- Turns the left front wheel of a 150 kg robot when the tie rod pushes or pulls.
- Datum: the kingpin's axis and the wheel spindle's axis; x outward, y forward, z up.
- Bolts to the knuckle's front face at y 22, which is 32 wide (x ±16) and 42 high (z ±21), with M6 threads at x ±9, z 0 and 12.
- Tie rod: ball centre at x 27, y 75, z -41, on an M8 bolt. A 14 long spacer and half of the 12 wide ball lie between it and the arm's underside.
- Stop: a screw head 37 inboard at z -18, its face at y 24.75, must end a right turn at about 31 degrees.
- Load: 1,200 N along x at the ball, either way, when the servo stalls; it must not yield.
- Road spray. 100 a year.

The ball hangs below the arm, so the tie rod twists it as well as bending it. I make it from 6 mm S355, laser-cut and bent once into an upright leg and a level arm. The holes are drilled after bending, so the bend's scatter doesn't move the eye.

The weakest place is where the bend runs into the leg, 32 wide, just under the screws. Twist is 1,200 N × 50 mm = 60 N m, or 177 MPa of shear. Bending is 1,200 N × 35 mm = 42 N m, or 41 MPa. Together that is about 310 MPa, below the yield of 355; S235 would yield.

The inside bend radius is 9, one and a half times the thickness. Further out the arm widens to 66, and the inner corner has a radius of 10. An ear on the inboard side has a slanted edge that swings back onto the stop screw. The eye is 8.2 for the M8 bolt. The finished arm is zinc-plated against road spray.

CAD program (CadQuery, mm):

```python
"""Left steering arm, mirrored from the right one. Here x points inboard, against the brief's outward x, so the eye is at x -27."""

import math
import cadquery as cq

KNUCKLE = (32, 44, 42)
STEER_ARM_T, STEER_EYE, STEER_BOLTS = 6, (27, 75), [(x, z) for x in (-9, 9) for z in (0, 12)]
STEER_NECK_Y, STEER_NECK_R, STEER_ARM_CORNER = 59, 10, 18  # a wide neck with a round root: the tie rod below twists it
LOCK_ANGLE = 27.5
LOCK_SCREW = 5
STEER_ARM_Z = -KNUCKLE[2] / 2
CLEAR = {3: 3.4, 4: 4.5, 5: 5.5, 6: 6.6, 8: 9, 10: 11}


def make_right_steering_arm():
    t, (eye_x, eye_y) = STEER_ARM_T, STEER_EYE
    x, y, z = KNUCKLE[0] / 2, KNUCKLE[1] / 2 + t, STEER_ARM_Z + t
    radius = 1.5 * t  # cold-forming plate S355MC, bent across the grain
    bend_y, bend_z = y + radius, z + radius
    lock = math.radians(LOCK_ANGLE)
    ear = [(-u, (KNUCKLE[1] / 2 + LOCK_SCREW + u * math.sin(lock)) / math.cos(lock)) for u in (x, x + 11)]  # slants by LOCK_ANGLE; it meets the stop screw's low head 3.5 degrees further on, at about 31
    back, tip, root = ear[1][0], eye_y + 12, (x, STEER_NECK_Y)
    eye = [(back, tip - STEER_ARM_CORNER), (back + STEER_ARM_CORNER, tip), (eye_x + 5, tip), (eye_x + 12, eye_y + 5), (eye_x + 12, eye_y - 7)]

    arm = (
        cq.Workplane("XY", origin=(0, 0, z - t))
        .polyline([(x, bend_y), (-x, bend_y), *ear, *eye, root])
        .close()
        .extrude(t)
        .edges("|Z")
        .edges(cq.selectors.NearestToPointSelector((*root, z - t / 2)))
        .fillet(STEER_NECK_R)
        .faces(">Z")
        .workplane(origin=(0, 0, z))
        .pushPoints([STEER_EYE])
        .hole(8.2)
    )

    # the leg and its bend, seen from the side
    inner, outer = radius * math.sqrt(0.5), (radius + t) * math.sqrt(0.5)
    leg = (
        cq.Workplane("YZ")
        .moveTo(y, KNUCKLE[2] / 2)
        .lineTo(y - t, KNUCKLE[2] / 2)
        .lineTo(y - t, bend_z)
        .threePointArc((bend_y - outer, bend_z - outer), (bend_y, z - t))
        .lineTo(bend_y, z)
        .threePointArc((bend_y - inner, bend_z - inner), (y, bend_z))
        .close()
        .extrude(x, both=True)
    )
    bolts = cq.Workplane("XZ", origin=(0, y, 0)).pushPoints(STEER_BOLTS).circle(CLEAR[6] / 2).extrude(t)
    return arm.union(leg).cut(bolts)


piece = make_right_steering_arm()

result = piece.mirror("YZ")
```
